A control box of about 8 kg hangs on the end of a conveyor's frame. The frame offers two horizontal bars, 325 mm apart between the middles of their slots, which take M6 bolts. The box is only 305 mm high; its lower edge lies 13 mm below the lower slot's middle, so the upper bar is out of its reach.

Design the link between box and bars:
- two per box, 400 a year;
- it lies between the flat steel back of the box and the bars' faces, in at most 5 mm;
- the lower bolt also passes through the box's back;
- the box's centre of mass is about 80 mm in front of the bars;
- dry hall, no vibration to speak of.

A flat strap does this: 345 mm long, 30 wide and 3 thick, laser-cut from S235. Mild steel can be welded to the box's back and coated with it.

Two 6.6 mm holes, 325 apart, take the M6 bolts with 0.6 mm of play. They lie 10 mm from the ends.

The box tips forward with 8 × 9.81 × 0.08 = 6.3 N m. Over 325 mm that pulls with 19 N at the top, about 10 N on each strap. The strap stands free for 33 mm above the box, so it bends with 10 × 33 = 330 N mm. Its section modulus is 30 × 3² / 6 = 45 mm³, which gives 7 MPa. The corners are rounded to 4 mm.

CAD program (FreeCAD, mm):

```python
"""Hanger. The box's back lies on x = 0 and its lower edge on z = 0; x runs toward the bars, z up."""

import FreeCAD as App
import Part
from FreeCAD import Vector

CLEAR = {3: 3.4, 4: 4.5, 5: 5.5, 6: 6.6, 8: 9}
HEIGHT = 750
P = 40  # 40-series profile, slot 8
LEG_TOP = HEIGHT - 2 * P
TIE_Z = (150, 475, LEG_TOP - P / 2)
BOX_Z = 137
HANGER_W = 30
HANGER_T = 3
BOX_BOLT_Z = [z - BOX_Z for z in TIE_Z[:2]]
X = Vector(1, 0, 0)

strap = Part.makeBox(
    HANGER_T,
    HANGER_W,
    BOX_BOLT_Z[1] - BOX_BOLT_Z[0] + 20,
    Vector(0, -HANGER_W / 2, BOX_BOLT_Z[0] - 10),
)
corners = [e for e in strap.Edges if e.BoundBox.XLength > HANGER_T / 2]
strap = strap.makeFillet(4, corners)

holes = [Part.makeCylinder(CLEAR[6] / 2, HANGER_T + 2, Vector(-1, 0, z), X) for z in BOX_BOLT_Z]
strap = strap.cut(holes)

result = strap
Part.show(result)
```
